Inside a levitated vacuum pump, this part holds the stators that float and drive the shaft, and leads their heat into an aluminium base. Heights count from the base's flat seat, which has a 104 mm bore and six M6 holes on a 118 mm circle: stator cores 87.9 mm across stack from −1 to 115 mm, a 62 × 12 mm landing bearing sits at 123 to 135 mm under a ring with four M4 screws on a 74 mm circle, and a bearing housing with an 87.95 mm spigot and four M4 screws on a 96 mm circle meets the lower end at −6 mm. A rotor bell, 110 mm inside at its narrowest, spins round it, the magnets pull sideways with up to 300 N at each of two levels across 0.3 mm gaps, chlorine exhaust touches the outside, and 400 are built a year.

Between the cores and the spinning bell there is room for only a thin tube. It is 104 mm outside, 3 mm clear of the bell, and bored 88 mm for the cores, which leaves an 8 mm wall. If both magnets pulled at the top, 600 N would bend it by 600 × 125³/(3 × 69,000 × 2.8 million) = 0.002 mm, nothing beside a 0.3 mm gap.

6061 carries heat about ten times better than stainless steel. It is nickel plated against the exhaust.

The cores go in from below and stop against a 4 mm ledge; the bearing's seat is above it. A 6 mm spigot at the lower end centres the column in the base with 0.025 mm of play a side; it and the core bore can be turned in one setting.

The flange, 132 mm across and 10 mm thick, puts the M6 heads 2 mm outside the tube, where a key reaches them from above.

The part in build123d (millimetres):

```python
"""Column. Here z = 0 is the spigot's lower end, 6 mm below the base's flat seat."""

from itertools import accumulate
from types import SimpleNamespace as Sizes
from build123d import *

COLUMN_SCREWS = Sizes(m=6, r=59, n=6, start=20)
RETAINER_SCREWS = Sizes(m=4, r=37, n=4, start=45)
HOUSING_SCREWS = Sizes(m=4, r=48, n=4, start=45)
CLEAR = {3: 3.7, 4: 4.5, 5: 5.5, 6: 6.6, 8: 9, 10: 11}
PITCH = {3: 0.5, 4: 0.7, 5: 0.8, 6: 1, 8: 1.25, 10: 1.5, 12: 1.75}
TAPPED = {3: 8, 4: 11, 5: 12, 6: 12, 8: 22, 12: 21}
SLIP = 0.025  # play a side of a centring spigot
FOOT_H = 25
LEG_H = 36
CHANNEL_Z = 53
COLUMN_R, COLUMN_FLANGE_R, COLUMN_FLANGE_T, COLUMN_SPIGOT, COLUMN_H = 52, 66, 10, 6, 141
CORE_R = 44
HOLDER_R = 40
CORE_GAP = 12
SLEEVE_R = 19
RADIAL_GAP = 0.3
POLE_R = SLEEVE_R + RADIAL_GAP
SENSOR = Sizes(h=4, bore=POLE_R, teeth=8, tooth=9, slot=38, build=3.5, start=22, coil=13)
RADIAL = Sizes(h=18, bore=POLE_R, teeth=8, tooth=9, slot=38, build=5.15, start=24, coil=12.5)  # 130 N a pole pair at 2.4 A
MOTOR = Sizes(h=24, bore=20.5, teeth=6, tooth=10, slot=35.5, build=6, start=22.1, coil=11)  # 0.16 N m at 4.5 A: full speed in 6 minutes
MODULES = [SENSOR, RADIAL, MOTOR, RADIAL, SENSOR]
TOP_BEARING = Sizes(bore=20, r=31, h=12)
RETAINER_BORE_R = 28
HOUSING_LIP = 3.8
LIP_PLAY = 1.2  # the housing seats on the column; its lip ends short of the stacked cores
BASE_Z = FOOT_H + LEG_H
COLUMN_Z = BASE_Z + CHANNEL_Z - COLUMN_SPIGOT
CORE_Z = list(accumulate((m.h + CORE_GAP for m in MODULES[:-1]), initial=COLUMN_Z + HOUSING_LIP + LIP_PLAY))
CORES_TOP = CORE_Z[-1] + SENSOR.h - COLUMN_Z
COLUMN = [(CORE_R, 0, 0.5), (COLUMN_R - SLIP, 0, 0.5), (COLUMN_R - SLIP, COLUMN_SPIGOT), (COLUMN_FLANGE_R, COLUMN_SPIGOT, 0.5),
          (COLUMN_FLANGE_R, COLUMN_SPIGOT + COLUMN_FLANGE_T, 0.5), (COLUMN_R, COLUMN_SPIGOT + COLUMN_FLANGE_T, 1),
          (COLUMN_R, COLUMN_H, 2), (TOP_BEARING.r, COLUMN_H, 0.5), (TOP_BEARING.r, COLUMN_H - TOP_BEARING.h),
          (RETAINER_BORE_R, COLUMN_H - TOP_BEARING.h), (RETAINER_BORE_R, CORES_TOP + 5), (HOLDER_R, CORES_TOP + 5),
          (HOLDER_R, CORES_TOP), (CORE_R, CORES_TOP)]


def corners(profile):
    """A half section's points, with its chamfers cut."""
    points = []
    for before, (r, z, *edge), after in zip(profile[-1:] + profile, profile, profile[1:] + profile[:1]):
        here = Vector(r, z)
        points += [here + (Vector(p[:2]) - here).normalized() * edge[0] for p in (before, after)] if any(edge) else [here]
    return [(p.X, p.Y) for p in points]


def section(profile, *grooves):
    with BuildSketch(Plane.XZ) as half:
        Polygon(*corners(profile), align=None)
        for groove in grooves:
            with Locations((groove.r, groove.z0)):
                Rectangle(5, groove.z1 - groove.z0, align=Align.MIN, mode=Mode.SUBTRACT)
    return half.sketch


def circle(screws, z=0):
    return [Rot(0, 0, screws.start + k * 360 / screws.n) * Pos(screws.r, 0, z) for k in range(screws.n)]


def under(screws, z=0):
    return [place * FLIP for place in circle(screws, z)]


def clear_holes(screws):
    with Locations(*circle(screws)):
        Hole(CLEAR[screws.m] / 2)


def tapped_holes(m, places, depth=None):
    depth = depth or TAPPED[m]
    with Locations(*places):
        CounterBoreHole((m - PITCH[m]) / 2, m / 2, depth, depth + 3 * PITCH[m])


FLIP = Rot(180, 0, 0)


def make_bolted(profile, screws):
    with BuildPart() as part:
        revolve(section(profile))
        clear_holes(screws)
    return part.part


with BuildPart() as part:
    add(make_bolted(COLUMN, COLUMN_SCREWS))
    tapped_holes(RETAINER_SCREWS.m, circle(RETAINER_SCREWS, COLUMN_H))
    tapped_holes(HOUSING_SCREWS.m, under(HOUSING_SCREWS))

result = part.part
```
